Two slot sensors that mark the ends of a robot elbow's swing hang beneath the upper arm on one carrier, 150 a year. With the elbow axis as datum and the shoulder toward −x, the carrier is held by two M3 screws at (−22.5, ±22.5) under a flange 57 mm square, beside a Ø56 boss; the sensors, 12 mm high, are fixed from below by M2 screws at (−35.4, ±19.7) and (−41.7, ±24.5), and their leads rise to a Ø5.5 hole in the arm at (−51.5, 0). Only 15.5 mm lies between the flange and the forearm sweeping below, the air is indoor air, and the sensors' own weight of 2 g each is the only steady load.

Height decides this part. The sensors take 12 of the 15.5 mm, so a 2 mm plate leaves 1.5 mm above the forearm. In stainless 304 it is stiff enough at that thickness for two light sensors, holds five pitches of M2 thread and needs no coating. It is laser-cut, then drilled, tapped and tumbled.

The shape is a piece of a ring on the shoulder side. Its inner radius of 28.3 mm clears the boss by 0.3 mm, and its outer radius of 52 mm takes in the sensor screws. The sides taper inward, so the plate covers only the two rear flange screws, which hold it through Ø3.4 holes.

A notch 24 mm wide, open to the outside from x = −37 mm, lets both leads rise straight to their hole. Behind it 8.7 mm of metal joins the two halves, so one piece keeps both sensors at their set angle.

CAD program (build123d, mm):

```python
"""Sensor plate."""

import math
from build123d import *

ELBOW_SWING = 120
TRIP_PAST = 0.5  # degrees beyond its range at which a joint's flag breaks the beam
CLEAR = {2: 2.4, 2.5: 2.9, 3: 3.4, 4: 4.5, 5: 5.5}
EDGE_R = 2
ELBOW_SCREWS = 45
LIMIT_R, LIMIT_PLATE_T, LIMIT_PLATE_R, LIMIT_WEDGE, LIMIT_NOTCH = 44, 2, (28.3, 52), (21, 32), (37, 24, 5)
LIMIT_FLAG_ANGLE = 18
LIMIT_FLAG_W = 6
LIMIT_ANGLE = ELBOW_SWING + TRIP_PAST + LIMIT_FLAG_ANGLE + math.degrees(math.asin(LIMIT_FLAG_W / 2 / LIMIT_R))
SENSOR_HOLES = [(-4, 6), (4, 6)]
DOWN = (Align.CENTER, Align.CENTER, Align.MAX)
FLIP = Rot(180, 0, 0)


def grid(w, h, x=0, y=0):
    return [(x + i * w / 2, y + j * h / 2) for i, j in ((-1, -1), (1, -1), (1, 1), (-1, 1))]


def polar(r, angle):
    return (r * math.cos(math.radians(angle)), r * math.sin(math.radians(angle)))


def from_above(points, z):
    return [Pos(x, y, z) for x, y in points]


def drilled(places, d, depth):
    with Locations(*places):
        Cylinder(d / 2, depth, align=DOWN, mode=Mode.SUBTRACT)


def under_sensors(places, points):
    return [tuple((place * Pos(x, y)).position)[:2] for place in places for x, y in points]


LIMIT_SENSORS = [Rot(0, 0, side * LIMIT_ANGLE) * Pos(LIMIT_R, 0, -LIMIT_PLATE_T) * Rot(0, 0, 90 + side * 90) * FLIP for side in (-1, 1)]
LIMIT_SCREWS = under_sensors(LIMIT_SENSORS, SENSOR_HOLES)
REAR_ELBOW_SCREWS = [p for p in grid(ELBOW_SCREWS, ELBOW_SCREWS) if p[0] < 0]

(inner, outer), (apex, spread) = LIMIT_PLATE_R, LIMIT_WEDGE
with BuildPart() as plate:
    with BuildSketch() as plan:
        Circle(outer)
        Circle(inner, mode=Mode.SUBTRACT)
        with Locations((apex, 0)):
            Polygon((0, 0), polar(2 * outer, 180 - spread), polar(2 * outer, 180 + spread), align=None, mode=Mode.INTERSECT)
        with Locations((-LIMIT_NOTCH[0], 0)):
            RectangleRounded(outer, *LIMIT_NOTCH[1:], align=(Align.MAX, Align.CENTER), mode=Mode.SUBTRACT)
        fillet([v for v in plan.vertices() if abs(math.hypot(v.X, v.Y) - outer) < 0.01], EDGE_R)
    extrude(amount=LIMIT_PLATE_T)
    drilled(from_above(REAR_ELBOW_SCREWS, LIMIT_PLATE_T), CLEAR[3], LIMIT_PLATE_T)
    drilled(from_above(LIMIT_SCREWS, LIMIT_PLATE_T), 2, LIMIT_PLATE_T)

result = plate.part
```
